- A tugger's drive unit swivels under a sprung carrier plate. This part holds the swivel's bearings in that plate.
- Datum: underside of the carrier, on the swivel axis. The plate is 12.7 mm thick with an 84 mm bore.
- Bearings: two 32008 taper rollers (40 × 68 × 19), back to back, at −22 to −3 mm and +1 to +20 mm.
- Below them a 48 × 68 × 8 lip seal. The turning shaft's flange begins at −32 mm.
- Four M8 screws come down through the carrier on a 104 mm circle, at 45° to the axes.
- Two stop posts hang below on M10 screws that also come through the carrier, 53 mm from the axis, 66.7° to each side of forward.
- Loads: 1,225 N upward, and 735 N sideways at floor level, 174 mm below the datum.
- 200 a year.

The sideways load gives 735 × 0.174 = 128 N m at the carrier, so the housing needs a broad seat and bearing bores in line. It is turned from C45 and bored from both ends.

A 124 mm flange, 12 mm thick, lies against the carrier from below, so the upward load presses it home instead of pulling on screws. An 84 mm spigot centres it. The four M8 holes are tapped in the flange; the posts' two are drilled through at 11 mm.

Between the bearings a rib 4 mm wide, bored to 60 mm, backs both outer rings and takes thrust either way. The lower 68 mm bore runs on to −31 mm and takes the seal as well, 1 mm clear of the shaft's flange. The wall round the bearings is 8 mm. The bores are 0.04 mm under size, for a press fit.

The part in FreeCAD (millimetres):

```python
"""Bearing housing."""

import FreeCAD as App
import Part
from FreeCAD import Vector
from math import asin, cos, degrees, hypot, radians, sin

CLEAR = {3: 3.4, 4: 4.5, 5: 5.5, 6: 6.6, 8: 9, 10: 11, 12: 13.5}
EDGE = 0.5  # lead-in chamfer
PRESS = 0.04
RUN = 0.05
TAPER_D = 68
TAPER_W = 19
TAPERS_Z = (152, 175)
CUP_R = (TAPER_D - PRESS) / 2  # P7
NUT_Z = TAPERS_Z[1] + TAPER_W
HOUSING_D, HOUSING_LOW, HOUSING_FLANGE, HOUSING_FLANGE_T, HOUSING_PCD = 84, 143, 124, 12, 104
SWIVEL = 90
POST_R = 53
POST_D = 18
TONGUE_W = 18
BUFFER_T = 3
POST_ANGLE = 180 - SWIVEL - degrees(asin(((POST_D + TONGUE_W) / 2 + BUFFER_T) / POST_R))
CARRIER_Z = 174


def polar(r, angle):
    return r * cos(radians(angle)), r * sin(radians(angle))


def ring_of(pcd, count, first=0):
    return [polar(pcd / 2, first + 360 * k / count) for k in range(count)]


def drill(shape, places, d, depth):
    return shape.cut([Part.makeCylinder(d / 2, depth, Vector(x, y, z - depth)) for x, y, z in places])


def chamfered(profile):
    """A closed outline; a third number breaks that corner by so much."""
    out = []
    for before, point, after in zip(profile[-1:] + profile, profile, profile[1:] + profile[:1]):
        if len(point) < 3:
            out.append(tuple(point))
            continue
        for other in (before, after):
            f = point[2] / hypot(other[0] - point[0], other[1] - point[1])
            out.append((point[0] + f * (other[0] - point[0]), point[1] + f * (other[1] - point[1])))
    return out


def half_section(profile):
    """The half section (radius, height) of a round piece."""
    points = [Vector(r, 0, z) for r, z in chamfered(profile)]
    return Part.Face(Part.makePolygon(points + points[:1]))


BEARING_HOUSING = [(p[0], p[1] - CARRIER_Z, *p[2:]) for p in [
    (CUP_R, HOUSING_LOW, 1), (HOUSING_D / 2, HOUSING_LOW, EDGE), (HOUSING_D / 2, CARRIER_Z - HOUSING_FLANGE_T), (HOUSING_FLANGE / 2, CARRIER_Z - HOUSING_FLANGE_T, EDGE), (HOUSING_FLANGE / 2, CARRIER_Z, EDGE),
    ((HOUSING_D - RUN) / 2, CARRIER_Z), ((HOUSING_D - RUN) / 2, NUT_Z, 1), (CUP_R, NUT_Z, EDGE), (CUP_R, TAPERS_Z[1]), (30, TAPERS_Z[1]), (30, TAPERS_Z[0] + TAPER_W), (CUP_R, TAPERS_Z[0] + TAPER_W)]]
HOUSING_SCREWS, POSTS = ring_of(HOUSING_PCD, 4, 45), [polar(POST_R, side * POST_ANGLE) for side in (1, -1)]

housing = half_section(BEARING_HOUSING).revolve(Vector(0, 0, 0), Vector(0, 0, 1), 360)
housing = drill(housing, [(x, y, 0) for x, y in HOUSING_SCREWS], 8, HOUSING_FLANGE_T)
housing = drill(housing, [(x, y, 0) for x, y in POSTS], CLEAR[10], HOUSING_FLANGE_T)

result = housing
Part.show(result)
```
